Between a wearer's upper back and the metal plate of a carrying frame there has to be a cushion. The plate is 226 mm wide. From its lower edge it is flat for 126 mm, then curls 35° toward the wearer with a 100 mm radius on the wearer's side. Its flat part has four windows, each 72 mm wide and 44 mm high, centred 36 and 92 mm above the lower edge and 42 mm each side of the middle. Four screw heads, 7.6 mm across and 2.2 mm high, stand on it at 13 and 116 mm above the lower edge, 100 mm each side of the middle. The wearer may lean on it with up to 280 N, in sweat and rain. One is needed for each of 100 frames a year.

Foam sheet faced with knit, die-cut flat, needs only a cheap cutting rule, and it bends to the plate's curl when it is laminated on. I make it 6 mm thick. The screw heads then lie 3.8 mm below the surface, in 12 mm holes that clear them all round.

The plate's bare edge would press into the back, so the pad stands 4 mm past it on every side. That makes it 234 mm wide and about 193 mm long. Over the plate's windows the foam has nothing behind it, so I count only the 295 cm² or so that the plate backs. Even if the whole 280 N came here, it would spread to about 9.5 kPa. The curved part is formed to a 94 mm inner radius, which is the plate's 100 mm less the foam.

The model, in build123d:

```python
"""Back pad. x runs up the plate from its lower edge, and z from the plate's face toward the wearer."""

import math
from collections import namedtuple
from build123d import *

Band = namedtuple("Band", "width t behind ahead edges", defaults=[None])
BACK_SET = (-30, 30)
RIVET_NUT_HOLE = 6
LINER_L = 44
SHOE_L = 30
SHOE_CAP = 2
BACK_Y = 100
RAIL_FOOT_Z = 1126
POST_TOP_Z = RAIL_FOOT_Z + LINER_L + BACK_SET[1] + SHOE_L
PLATE_SCREWS_Z = (POST_TOP_Z + SHOE_CAP - BACK_SET[0] + RIVET_NUT_HOLE / 2, 1368)  # the two rows of screws, above the floor
PLATE_W = 226
PLATE_FOOT_Z = 1252
PLATE_FLAT = 126
PLATE_R = 100
PLATE_CURL = 35
PLATE_HOLES = [(z - PLATE_FOOT_Z, y) for z in PLATE_SCREWS_Z for y in (-BACK_Y, BACK_Y)]
BACK_PAD_T, BACK_PAD_RIM = 6, 4  # the pad stands over the back plate's edges
ON = (Align.CENTER, Align.CENTER, Align.MIN)


def sin(angle):
    return math.sin(math.radians(angle))


def cos(angle):
    return math.cos(math.radians(angle))


def pivot(move, t):
    kind, angle, radius, skew = (*move, 0)[:4]
    way = math.copysign(1, angle)
    if kind == "turn":
        return Axis((0, way * radius, 0), (0, 0, way))
    return Axis((0, 0, radius + t if angle > 0 else -radius), (way * sin(skew), -way * cos(skew), 0))


def along(moves, t):
    """Where a band has got to after these moves."""
    place = Location()
    for move in moves:
        if move[0] == "run":
            place = place * Pos(move[1], 0, 0)
        else:
            axis, skew = pivot(move, t), sum(move[3:])
            climb = math.radians(move[1]) * (move[2] + t / 2) * sin(skew) / cos(skew)
            place = place * Location(axis.position + axis.direction * climb, axis.direction, abs(move[1])) * Location(-axis.position)
    return place


def make_band(band):
    moves, place = band.behind[::-1] + band.ahead, along(band.behind[::-1], band.t).inverse()
    edges = band.edges or [(-band.width / 2, band.width / 2)] * (len(moves) + 1)
    with BuildPart() as strip:
        for move, first, last in zip(moves, edges, edges[1:]):
            plain = first == last and len(move) < 4
            for share in (0,) if plain else (0, 0.25, 0.5, 0.75, 1):
                low, high = (a + (b - a) * share for a, b in zip(first, last))
                there = place * along([(move[0], move[1] * share, *move[2:])] if share else [], band.t)
                with BuildSketch(Plane(there * Plane.YZ.location)):
                    with Locations(((low + high) / 2, band.t / 2)):
                        Rectangle(high - low, band.t)
            if not plain:
                loft()
            elif move[0] == "run":
                extrude(amount=move[1])
            else:
                revolve(axis=pivot(move, band.t).located(place), revolution_arc=abs(move[1]))
            place = place * along([move], band.t)
    return strip.part


def back_pad_band():
    rim = ("run", BACK_PAD_RIM)
    return Band(PLATE_W + 2 * BACK_PAD_RIM, BACK_PAD_T, [rim], [("run", PLATE_FLAT), ("bend", PLATE_CURL, PLATE_R - BACK_PAD_T), rim])


with BuildPart() as pad:
    add(make_band(back_pad_band()))
    with Locations(*PLATE_HOLES):  # room for the plate's screws
        Cylinder(6, BACK_PAD_T, align=ON, mode=Mode.SUBTRACT)

result = pad.part
```
